Seal wanted between a removable front panel and the frame of an electrical cabinet, against dust and splashes (IP54). Measure from the panel's lower edge and its vertical centre line.

- Panel: flat, 290 mm wide, 645 mm high.
- Opening in the frame behind it: 234 mm wide, from 28 to 559 mm up, with 8 mm corners. The frame is flat all round it and slightly larger than the panel.
- Two screws, 579 mm up and 100 mm either side, hold the panel. Shoulders on their washers set the gap between panel and frame to 2 mm.
- A hook on the panel's lower part passes through the opening, just above its lower edge.
- The panel comes off for service, and the seal has to stay in place on the frame.
- 300 cabinets a year.

With only two screws, the panel can't press hard on a seal 1.7 m long. Soft foam suits that: 3 mm thick, squeezed by a third in the 2 mm gap. A solid rubber strip would bow the thin panel between its fixings.

The gasket is a closed frame, 256 x 611 mm outside and 10 mm wide, laser cut in one piece from sheet. Strips laid end to end would leave a joint at each corner. Its outer edge stays 17 mm inside the panel's edge, out of sight and reach. At the sides and below, its inner edge stops 1 mm short of the opening, so the hook passes freely.

The upper run lies above the two screws, from 618 to 628 mm. The screw holes are therefore inside the seal, and there the washers have to keep the water out. The foam is glued to the frame, so it stays when the panel comes off.

The model, in build123d:

```python
"""Panel gasket, where it sits in the cabinet: the panel's lower edge is at z = 191, its vertical centre line at y = 0, and the frame's face at x = 801.5."""

from build123d import *

CABINET_FRONT = 801.5
DOOR_LAP = 28
FOAM_T = 3  # squeezed by a third in the 2 mm gap behind the panel
PANEL_W = 290
PANEL_Z = (191, 836)
X = Vector(1, 0, 0)
Y = Vector(0, 1, 0)
CUT = Mode.SUBTRACT


def prism(points, plane, length, mode=Mode.ADD, r=0):
    with BuildSketch(plane) as outline:
        Polygon(*points, align=None)
        if r:
            fillet(outline.vertices(), r)
    extrude(outline.sketch, length, dir=plane.z_dir, mode=mode)


ALONG_X = lambda x: Plane((x, 0, 0), x_dir=Y, z_dir=X)  # sketch in y and z


def panel_outline(inset):
    half = PANEL_W / 2 - inset
    return [(-half, PANEL_Z[0] + inset), (half, PANEL_Z[0] + inset), (half, PANEL_Z[1] - inset), (-half, PANEL_Z[1] - inset)]


outline = panel_outline
plane = ALONG_X(CABINET_FRONT)

with BuildPart() as gasket:
    prism(outline(17), plane, FOAM_T, r=14)
    prism(outline(DOOR_LAP - 1), plane, FOAM_T, CUT, 8)

result = gasket.part
```
